A worm in a camera head pushes its end bearing outward with up to 300 N, and this piece keeps the bearing in its seat. The bearing is 22 mm across and lies flush with the end of an aluminium pillar, which is 26 mm wide and has M3 threads at (±9, ±11.5) from the bearing's centre. Only the outer ring may be touched: a hexagon nut, 15 mm across its corners, turns with the inner ring and sticks out through the middle. Two screw heads of 3.8 mm stand on the same face at (±4.5, −18). The place is dry and enclosed. Robots need two each, so 120 a year.

A flat plate does the job, so it is laser-cut, holes and all, from 2 mm S355.

The 19.5 mm bore covers 1.25 mm of the bearing's outer ring all round and stays 2.25 mm clear of the turning nut.

Each of the four screws holds 75 N. The weakest place is the 3.25 mm strip on each side of the bore. With a quarter of the thrust at its middle, between screws 23 mm apart, it sees 75 × 23 / 4 = 431 N mm, or 199 MPa, below the steel's 355.

The plate is as wide as the pillar, 26 mm, and 31 mm long. That leaves 2.3 mm of metal outside each 3.4 mm screw hole, and its edge ends 0.6 mm short of the two neighbouring screw heads.

CAD program (FreeCAD, mm):

```python
"""Bearing keeper."""

import FreeCAD as App
import Part
from FreeCAD import Vector

BOTH = (1, -1)
CLEARANCE = {1.6: 1.8, 2: 2.4, 3: 3.4, 4: 4.5, 5: 5.5, 6: 6.6, 8: 9}  # ISO 273 medium


def corners(u, v):
    return [(a * u, b * v) for a in BOTH for b in BOTH]


PILLAR_HALF = 13
PILLAR_BORE = 19.5
KEEPER_T, KEEPER_L, KEEPER_SCREWS = 2, 31, corners(9, 11.5)  # shuts the worm's bearing in against its thrust


def bore(d, z0, z1, at=(0, 0)):
    return Part.makeCylinder(d / 2, z1 - z0, Vector(*at, z0))


keeper = Part.makeBox(2 * PILLAR_HALF, KEEPER_L, KEEPER_T, Vector(-PILLAR_HALF, -KEEPER_L / 2, 0))
upright = [e for e in keeper.Edges if e.BoundBox.ZLength > KEEPER_T / 2]
keeper = keeper.makeFillet(3, upright)
keeper = keeper.cut(bore(PILLAR_BORE, 0, KEEPER_T))
for p in KEEPER_SCREWS:
    keeper = keeper.cut(bore(CLEARANCE[3], 0, KEEPER_T, p))

result = keeper
Part.show(result)
```
